Twelve wound teeth close into the stator ring of a servo motor; each is a 60 mm stack of 119 of this sheet and one end sheet, which has holes right through for the last pegs and none of its own.
- Ring: 46.5 mm bore, 80.1 mm outside, shrunk into an aluminium housing. Each tooth fills 30°.
- Neighbouring teeth must find each other radially and are then laser welded along the outer joint; the weld may not stand proud.
- Magnetic flux through a tooth: 0.56 mWb peak, at 167 Hz.
- Coil: 100 turns of 0.56 mm wire on 0.25 mm paper, wound before the ring is closed.
- An insulating cap on each end has a 1.5 mm peg on the tooth's centreline, 36.3 mm from the motor axis.
- A 2 mm pin in the housing reaches in to 39.5 mm from the axis, at the middle of one tooth's back.
- Stacks must hold together without glue.
- 17.1 million sheets a year.

At 167 Hz, 0.5 mm M400-50A keeps iron loss reasonable, and at 17 million a year a progressive die is the only sensible tool.

The tooth is 6.6 mm wide: 0.56 mWb over 6.6 x 60 mm is 1.4 T, short of hard saturation. The yoke is about 5 mm deep behind the tooth and narrows to 3.4 mm at the joints, below the weld groove; it can be shallower than the tooth is wide, since the flux divides there. That leaves a slot 9.7 mm deep for the coil. The shoe spreads to 10.4 mm to gather flux. Slot corners have a 0.5 mm radius to spare the paper.

A 0.8 mm radius tongue on one side enters a groove in the next tooth. The outer corners are chamfered 0.4 mm, so the weld lies below the shrink fit. A 1.6 mm hole takes the cap's peg. A notch of 1.2 mm radius in the back takes the housing pin with little play; every sheet has it, so any tooth can take the pin. Three half-sheared pegs, 1.5 mm across and 0.25 mm high, grip the next sheet.

The part in FreeCAD (millimetres):

```python
"""Tooth lamination."""

import FreeCAD as App
import Part
from FreeCAD import Vector
from math import cos, degrees, radians, sin, sqrt, tan

STATOR_SEAT_D = 80
TEETH = 12
SHEET = 0.5
TOOTH_ANGLE = 360 / TEETH
SHRINK_FIT = 0.1  # in a K7 seat, so that the housing still grips the ring when the motor is hot
STATOR_D, STATOR_BORE = STATOR_SEAT_D + SHRINK_FIT, 46.5
TOOTH_W, YOKE_X, NECK_X = 6.6, 35, 25.3
SHOE_W, SHOE_SLOPE = 10.4, 50
SLOT_R, TIP_R = 0.5, 0.3
TONGUE_AT, TONGUE_R, NOTCH_R, WELD_GROOVE = 38, 0.8, 1.2, 0.4
LOCK_D, LOCK_H, LOCK_GRIP = 1.5, 0.25, 0.02
TOOTH_LOCKS = [(27, 0), (37, 5.5), (37, -5.5)]
PEG_X = 36.3
PEG_D = 1.6


def polar(r, angle):
    return Vector(r * cos(radians(angle)), r * sin(radians(angle)), 0)


def upright_edges(shape, y):
    """The edges along z of the sheet that lie at y or -y."""
    return [e for e in shape.Edges
            if abs(e.CenterOfMass.z - SHEET / 2) < 1e-6 and abs(abs(e.CenterOfMass.y) - y) < 1e-6]


def tooth_outline():
    side, tip_x = TOOTH_ANGLE / 2, NECK_X - (SHOE_W - TOOTH_W) / 2 / tan(radians(SHOE_SLOPE))
    bore_r, stator_r = STATOR_BORE / 2, STATOR_D / 2
    flank = [
        Vector(sqrt(bore_r**2 - (SHOE_W / 2) ** 2), SHOE_W / 2, 0),
        Vector(tip_x, SHOE_W / 2, 0),
        Vector(NECK_X, TOOTH_W / 2, 0),
        Vector(YOKE_X, TOOTH_W / 2, 0),
        Vector(YOKE_X, YOKE_X * tan(radians(side)), 0),
        # The weld between two teeth lies in a groove, below the shrink fit
        polar(stator_r - WELD_GROOVE, side),
        polar(stator_r, side - degrees(WELD_GROOVE / stator_r)),
    ]
    mirrored = [Vector(p.x, -p.y, 0) for p in flank]
    rim = Part.Arc(mirrored[-1], Vector(stator_r, 0, 0), flank[-1]).toShape()
    bore = Part.Arc(flank[0], Vector(bore_r, 0, 0), mirrored[0]).toShape()
    edges = Part.makePolygon(mirrored).Edges + [rim] + Part.makePolygon(flank[::-1]).Edges + [bore]
    return Part.Face(Part.Wire(edges))


locks = TOOTH_LOCKS
pierced = False

sheet = tooth_outline().extrude(Vector(0, 0, SHEET))
sheet = sheet.makeFillet(SLOT_R, upright_edges(sheet, TOOTH_W / 2))
sheet = sheet.makeFillet(TIP_R, upright_edges(sheet, SHOE_W / 2))

sheet = sheet.fuse(Part.makeCylinder(TONGUE_R, SHEET, polar(TONGUE_AT, TOOTH_ANGLE / 2))).removeSplitter()
sheet = sheet.cut(Part.makeCylinder(TONGUE_R, SHEET, polar(TONGUE_AT, -TOOTH_ANGLE / 2)))
sheet = sheet.cut(Part.makeCylinder(NOTCH_R, SHEET, Vector(STATOR_D / 2, 0, 0)))
sheet = sheet.cut(Part.makeCylinder(PEG_D / 2, SHEET, Vector(PEG_X, 0, 0)))

for x, y in locks:
    sheet = sheet.cut(Part.makeCylinder(LOCK_D / 2, SHEET if pierced else LOCK_H, Vector(x, y, 0)))
    if not pierced:
        sheet = sheet.fuse(Part.makeCylinder((LOCK_D + LOCK_GRIP) / 2, LOCK_H, Vector(x, y, SHEET)))

result = sheet.removeSplitter()
Part.show(result)
```
